- Fixed half of a folding boom's hinge on a space probe. Datum: the hinge axis, with the boom pointing outward.
- Bracket face 125 mm behind: 30 mm seat, four M5 threads and two 4 mm dowels on radius 31. The dowels lie level with the boom's line, the threads 45 degrees from them; the dowel holes are reamed through both parts at assembly. A panel 108 to 110 mm behind leaves a 47 mm hole.
- Hinge: 14 mm pin in two bushes 16 mm across and 6 long. The boom's tongue, spring and damper fill 30 mm between them and sweep a radius of 18.
- The tongue's tail, 16 thick with its underside 9 below the axis, reaches 50 mm back. It swings in from above and must stop level. A toe on it dips 18 mm below the axis, 34 to 50 mm back.
- Latch: M16 x 1 nose 52 mm behind, shoulder 70 mm behind, body 20 mm across.
- Spring leg 1.2 mm, 11.5 above the axis and, looking outward, 13.4 to the left; sensor lead in a 4.9 mm sleeve 27 below the axis, where bracket and panel are cut to let it through.
- Load: 100 N at 1,210 mm.
- Four a year.

Most of this part is round about the boom's line, so I turn it from 6061-T6 and mill the rest. The panel's 47 mm hole limits the body to 45 mm. A 76 mm flange behind the panel takes screws and dowels, and a spigot finds the bracket's seat.

The fork is 30 mm wide, with its floor 18.25 mm behind the axis, 0.25 clear of the sweeping tongue. That leaves cheeks of 7.5 mm for the bushes, whose middles are 36 mm apart.

Behind the fork a 16.6 mm slot, open above, lets the tail swing in. Its floor lies 9.05 mm below the axis and is the boom's stop. A window through that floor lets the toe pass. The latch screws into solid metal behind the slot, from a 22 mm bore.

Slot and window leave two side webs. With 125 N m there, they see about 40 MPa. A 3 mm hole in the fork's floor holds the spring's leg, and a 5 mm hole in the flange passes the lead.

The part in FreeCAD (millimetres):

```python
"""Clevis. The hinge axis is y; z runs outward along the boom, and x points down."""

import math
import FreeCAD as App
import Part
from FreeCAD import Vector


def sin(angle):
    return math.sin(math.radians(angle))


def cos(angle):
    return math.cos(math.radians(angle))


def turned(angle, x, y=0):
    """The point (x, y) turned about the origin."""
    return x * cos(angle) - y * sin(angle), x * sin(angle) + y * cos(angle)


CLEAR = {2.5: 2.9, 3: 3.4, 4: 4.5, 5: 5.5, 6: 6.6, 8: 9}
DOWEL_D = 4
BOOM_FACETS = (45, 135, 225, 315)
LEAD_HOLE = 5
HINGE_R = 940
BRACKET_R = 815
CLEVIS_BACK, CLEVIS_FLANGE, CLEVIS_SCREW_R = BRACKET_R - HINGE_R, 8, 31
CLEVIS_DOWELS = [turned(az, CLEVIS_SCREW_R) for az in (90, 270)]  # they clock the hinge about the boom's line
CLEVIS = [(11, CLEVIS_BACK - 5, 0.5), (14.97, CLEVIS_BACK - 5, 0.5), (14.97, CLEVIS_BACK), (38, CLEVIS_BACK, 0.5), (38, CLEVIS_BACK + CLEVIS_FLANGE, 0.5),
          (22.5, CLEVIS_BACK + CLEVIS_FLANGE), (22.5, 16, 1), (0, 16), (0, -70), (11, -70)]
FORK = 30
FORK_FLOOR = -18.25
TAIL = 50
TAIL_HALF = 9
TAIL_PLAY = 0.05
TAIL_SLOT = (16.6, 55, 4)
TOE_WINDOW = (22, 26.5)
PULLER_THREAD = 16
BUSH_D = 16
PULLER_NOSE = -TAIL - 2
SPRING_WIRE = 1.2
SPRING_R = 11.5
SPRING_Y = 13.4
SPRING_HOLE = 3
SPRING_SEAT = -SPRING_R + (SPRING_HOLE - SPRING_WIRE) / 2
HINGE_LEAD_X = 27


def section(outline):
    """Half the section of a turned piece, with its chamfers."""
    points = []
    for i, (r, z, *size) in enumerate(outline):
        corner = Vector(r, 0, z)
        if not size:
            points.append(corner)
            continue
        for near in (outline[i - 1], outline[(i + 1) % len(outline)]):
            along = Vector(near[0], 0, near[1]) - corner
            along.normalize()
            points.append(corner + along * size[0])
    return Part.Face(Part.makePolygon(points + points[:1]))


def rounded_box(length, width, height, corner, radius):
    """A box with its edges along x rounded."""
    box = Part.makeBox(length, width, height, corner)
    edges = [e for e in box.Edges if abs(e.tangentAt(e.FirstParameter).x) > 0.99]
    return box.makeFillet(radius, edges)


def at_height(z, points):
    return [Vector(x, y, z) for x, y in points]


def drill(places, d, depth, direction=Vector(0, 0, -1)):
    """Holes that go in along the direction from each place."""
    return [Part.makeCylinder(d / 2, depth, place, direction) for place in places]


def clevis_screws():
    return [turned(az, CLEVIS_SCREW_R) for az in BOOM_FACETS]


radius = CLEVIS[6][0]
clevis = section(CLEVIS).revolve(Vector(0, 0, 0), Vector(0, 0, 1), 360)

fork = Part.makeBox(4 * radius, FORK, 2 * radius, Vector(-2 * radius, -FORK / 2, FORK_FLOOR))
clevis = clevis.cut(fork)

tail_slot = rounded_box(2 * radius, TAIL_SLOT[0], 2 * TAIL_SLOT[1],
                        Vector(TAIL_HALF + TAIL_PLAY - 2 * radius, -TAIL_SLOT[0] / 2, -TAIL_SLOT[1]), TAIL_SLOT[2])
clevis = clevis.cut(tail_slot)

toe_window = rounded_box(radius, TOE_WINDOW[0], TAIL_SLOT[1] - TOE_WINDOW[1],
                         Vector(TAIL_HALF - 1, -TOE_WINDOW[0] / 2, -TAIL_SLOT[1]), TAIL_SLOT[2])
clevis = clevis.cut(toe_window)

holes = drill([Vector(0, radius, 0)], BUSH_D, 2 * radius, Vector(0, -1, 0))
holes += drill([Vector(0, 0, PULLER_NOSE)], PULLER_THREAD, PULLER_NOSE - CLEVIS[-1][1])
holes += drill([Vector(SPRING_SEAT, SPRING_Y, FORK_FLOOR)], SPRING_HOLE, 8)
holes += drill(at_height(CLEVIS_BACK + CLEVIS_FLANGE, clevis_screws()), CLEAR[5], CLEVIS_FLANGE)
holes += drill(at_height(CLEVIS_BACK + CLEVIS_FLANGE, CLEVIS_DOWELS), DOWEL_D, CLEVIS_FLANGE)
holes += drill([Vector(HINGE_LEAD_X, 0, CLEVIS_BACK + CLEVIS_FLANGE)], LEAD_HOLE, CLEVIS_FLANGE)
for hole in holes:
    clevis = clevis.cut(hole)

result = clevis.removeSplitter()
Part.show(result)
```
